- Purpose: hold a depth camera in the tail of a sidewalk robot so that it sees the ground from 0.5 m behind the tail outward.
- Camera: 90 x 25 x 25 mm, two M3 holes 45 mm apart in its back, a USB plug between them, 58° vertical view.
- Datum: centre of the window in the tail cover, 662 mm above ground. The window is 132 x 78 mm with 10 mm corners.
- The cover is 3 mm thick and leans 4° forward toward its top. The outside should be flush.
- The tail's rearmost point is about 30 mm behind the window's face.
- Room: 65 mm deep behind the outer face, 69 mm up to a plate, and 78 mm toward the robot's right, where the main switch's body begins.
- Rain and dust, IP54.
- Volume: 40 a year.

With a 58° view, a camera dipped 30° looks from 1° to 59° below level. I set it 680 mm up and 15 mm behind the cover's face. It meets the ground 680 / tan 59° = 409 mm behind itself, about 0.36 m behind the tail.

A dipped box behind a leaning face, with a flared mouth, has undercuts in every direction. Sintered PA12 makes it in one piece without tools.

The mouth widens from 94 x 28 mm at the camera, so its upper and lower edges keep clear of the 58° view. Its sides open by only 12° each. Such a camera sees about 87° across, and for a lens 32 mm off its middle the side hides the lower corner of that view, by 6 mm at the cover's face. To free it, the mouth must be 140 mm wide instead of 116 at 50 mm from the camera, and reach 22 mm below the camera's axis there instead of 36, so that it stays within the front. The front is 0.4 mm smaller than the window all round. Behind the cover an 8 mm flange, 2.5 mm thick, gives room for a bond that also seals.

The camera sits in a box with 2.5 mm walls and a 4 mm back. That back has two screw holes, a slot for the plug and a 2 mm recess for a sponge seal round them.

CAD program (CadQuery, mm):

```python
"""Rear pod. Flush in the tail's window, it holds a depth camera that sees the ground from 0.4 m behind.
The origin lies on the ground in the robot's middle plane, 393.4 ahead of the window's centre and 662 below it. Y points to the rear, Z up."""

import math
import cadquery as cq

WALL = 3                                   # formed shells, as drawn down
TAIL_Y = 422
TAIL_LEAN = 4
SKIRT_KNEE = 253
SEAM = 0.4                                 # gap between neighbouring covers
GLUE, LAP, FLANGE = 0.1, 8, 2.5            # bond line, and the flange behind a window
POD, POD_Z, REAR_CAMERA_Z, REAR_CAMERA_IN, REAR_CAMERA_DIP = (132, 78), 662, 680, 15, 30      # the rear depth camera
CAMERA, CAMERA_HOLES = (90, 25, 25), 45    # stereo depth camera with two M3 holes
SENSOR_FLOOR, SENSOR_RECESS, SENSOR_PLUG = 4, 2, (16, 9)      # behind each sensor: wall, recess for its seal, way for its plug
CLEAR = {3: 3.4, 4: 4.5, 5: 5.5, 6: 6.6, 8: 9}
BOTH = (1, -1)


def tan(angle):
    return math.tan(math.radians(angle))


def sin(angle):
    return math.sin(math.radians(angle))


def cos(angle):
    return math.cos(math.radians(angle))


def rounded(width, height, radius):
    """A centred rectangle with round corners."""
    return cq.Sketch().rect(width, height).vertices().fillet(radius)


def prism(face, plane, start, end):
    """The face drawn on a plane and extruded from start to end along its normal."""
    return cq.Workplane(plane).workplane(offset=start).placeSketch(face).extrude(end - start)


def span(size, middle=0):
    return middle - size / 2, middle + size / 2


def pair(pitch):
    return [(s * pitch / 2, 0) for s in BOTH]


def looking(point, turn, dip=0):
    """A plane that looks outward: turned from straight ahead toward the left, and dipped."""
    return cq.Plane(point, (cos(turn), sin(turn), 0), (sin(turn) * cos(dip), -cos(turn) * cos(dip), -sin(dip)))


def tail_y(z):
    return TAIL_Y - (z - SKIRT_KNEE) * tan(TAIL_LEAN)


def back_at(x, z):
    return looking((x, tail_y(z), z), 180, -TAIL_LEAN)


POD_FACE, REAR_CAMERA = back_at(0, POD_Z), looking((0, tail_y(REAR_CAMERA_Z) - REAR_CAMERA_IN, REAR_CAMERA_Z), 180, REAR_CAMERA_DIP)
BEHIND = WALL + GLUE                       # where a flange lies under a shell's outer face


def pod_outline(grow=0):
    return rounded(POD[0] + 2 * grow, POD[1] + 2 * grow, 10 + grow)


def box_corners(u, v):
    return [(u[0], v[0]), (u[1], v[0]), (u[1], v[1]), (u[0], v[1])]


def sensor_box(plane, size, grow):
    return prism(rounded(size[0] + 2 * grow, size[1] + 2 * grow, 2), plane, -size[2] - SENSOR_FLOOR, 0)


def sensor_seat(plane, size, holes):
    """The room of a sensor whose face lies in the plane, the recess for its seal with two bosses left standing, its screw holes and the way for its plug."""
    back = -size[2]
    room = prism(rounded(size[0] + 1, size[1] + 1, 1), plane, back, 0.5)
    recess = (
        cq.Workplane(plane).workplane(offset=back - SENSOR_RECESS)
        .slot2D(size[0] - 8, size[1] - 1)
        .pushPoints(pair(holes)).circle(8 / 2)
        .extrude(SENSOR_RECESS)
    )
    screws = cq.Workplane(plane).workplane(offset=back - 12).pushPoints(pair(holes)).circle(CLEAR[3] / 2).extrude(12)
    plug = cq.Workplane(plane).workplane(offset=back - 12).slot2D(*SENSOR_PLUG).extrude(12)
    return [room, recess, screws, plug]


def bay(g):
    return (
        cq.Workplane(REAR_CAMERA).workplane(offset=-g)
        .polyline(box_corners(span(94 + 2 * g), span(28 + 2 * g))).close()
        .workplane(offset=50 + g)
        .polyline(box_corners(span(116 + 2 * g), (-36 - g, 42 + g))).close()
        .loft(ruled=True)
    )


outside = cq.Workplane(POD_FACE).workplane(offset=-BEHIND).rect(400, 400).extrude(200)

pod = (
    bay(FLANGE)
    .union(sensor_box(REAR_CAMERA, CAMERA, WALL))
    .cut(outside)
    .union(prism(pod_outline(LAP), POD_FACE, -BEHIND - FLANGE, -BEHIND))
    .union(prism(pod_outline(-SEAM), POD_FACE, -BEHIND, 0))
)
for cut in (bay(0), *sensor_seat(REAR_CAMERA, CAMERA, CAMERA_HOLES)):
    pod = pod.cut(cut)

result = pod
```
